An electric propeller drive on a research aeroplane needs the lower half of its cowl. Axis: the nacelle tube, of carbon, 50 mm across; x forward.

- It meets a tail cone of about 44 mm radius at x = 50 and leaves room for a spinner of 55 mm radius that turns from x = 360.
- Inside it must clear a spinning bell of 53 mm radius from x = 344 on, a magnet ring of 51 mm from 322, and a speed controller reaching 48 mm between 175 and 255.
- An upper half closes on it at the horizontal plane. Cooling air enters there through about 730 mm² and must leave through this half, behind the controller.
- Fixing points lie on the underside: an M4 thread behind the tube's wall at x = 288, and a lug 38 mm from the axis, for a 2.9 mm screw, at x = 59.
- It comes off often for service. Air loads only, to -70 °C.
- Four a year.

The shape curves two ways and carries deep screw wells, yet only four are made a year. Printing in nylon powder needs no mould, and the wall can be 1.6 mm throughout.

The profile swells to 76 mm radius at x = 260, over the motor and controller, then closes to 58 mm at the front. That leaves 3.4 mm between its inside and the spinning bell.

Two hollow posts reach inward to the fixing points. The front one stands on the tube with a 3 mm floor under the screw's head, the rear one on the lug with 2 mm. The screws therefore clamp solid nylon and do not pull the thin skin inward. The heads sit down in wells, out of the airflow, and a driver reaches them from below.

Three slots of 60 × 8 mm, between x = 79 and 139, let the air out behind the controller, so it flows past the heat sink on its way. Gaps of 0.4 mm at the seam and at the cone let the shell drop off freely.

The rear hole is a slot, to allow for the cold. The screws are 229 mm apart, and from 20 to -70 °C nylon shrinks by about 229 × 0.0001 × 90 = 2.1 mm over that length, while the carbon tube hardly changes. Two round holes would give 0.25 mm each, so skin and posts would be strained by the other 1.6 mm. The slot measures 3.4 × 7.5 mm along x, in a well of 7 × 10 mm, and leaves the screw and its 5.5 mm head at least 2.2 mm each way. The post is as much longer as the well, and keeps its 1.6 mm wall. At -70 °C the gap at the cone opens from 0.4 to about 2.5 mm.

The model, in CadQuery:

```python
"""Lower cowl."""

import cadquery as cq

GLUE = 0.1
SLIP = 0.2
PRINT_T = 1.6
NACELLE_TUBE = (50, 0.8)
MOTOR_X = 310
COWL_ROWS = [(-30, 27.5), (20, 38), (100, 54), (190, 70), (260, 76), (320, 70), (358, 58)]  # x and radius
COWL_JOINT_X, CONE_SCREW_X, CONE_BOSS_R = 50, 59, 38  # the two shells lift off ahead of this seam
COWL_SCREW_Z = -22


def spun(rows, less):
    points = [(x, r - less) for x, r in rows]
    return (
        cq.Workplane("XY")
        .moveTo(points[0][0], 0)
        .lineTo(*points[0])
        .spline(points[1:], includeCurrent=True)
        .lineTo(points[-1][0], 0)
        .close()
        .revolve(360, (0, 0, 0), (1, 0, 0))
    )


def slot(x, depth, length, width, amount):
    """A slot along x, or a circle if it is no longer than wide, extruded down from a depth below the axis."""
    plane = cq.Workplane("XY", origin=(x, 0, -depth))
    outline = plane.slot2D(length, width) if length > width else plane.circle(width / 2)
    return outline.extrude(-amount)


radius = NACELLE_TUBE[0] / 2
# x, foot, the head's seat, then length and width of well and hole. The rear hole is a slot, as nylon shrinks 2.1 between the screws at -70 C
seats = [
    (MOTOR_X + COWL_SCREW_Z, 0, radius + 3, (10, 10), (4.5, 4.5)),
    (CONE_SCREW_X, CONE_BOSS_R, CONE_BOSS_R + 2, (10, 7), (7.5, 3.4)),
]

inside = spun(COWL_ROWS, PRINT_T)
for x, foot, _, well, _ in seats:
    inside = inside.cut(slot(x, foot, well[0] + 2 * PRINT_T, well[1] + 2 * PRINT_T, MOTOR_X))

lower_half = cq.Workplane("XY", origin=(COWL_JOINT_X + 2 * SLIP, 0, -SLIP - MOTOR_X)).box(
    MOTOR_X, MOTOR_X, MOTOR_X, centered=(False, True, False)
)
tube = cq.Workplane("YZ").circle(radius + GLUE / 2).extrude(2 * MOTOR_X, both=True)
shell = spun(COWL_ROWS, 0).cut(inside).intersect(lower_half).cut(tube)

for x, _, head, well, hole in seats:
    shell = shell.cut(slot(x, head, *well, MOTOR_X))
    shell = shell.cut(slot(x, head - 5, *hole, 10))

vents = (
    cq.Workplane("XY", origin=(CONE_SCREW_X + 50, 0, -radius - 6))
    .rarray(1, 15, 1, 3)
    .slot2D(60, 8)
    .extrude(-60)
)

result = shell.cut(vents)
```
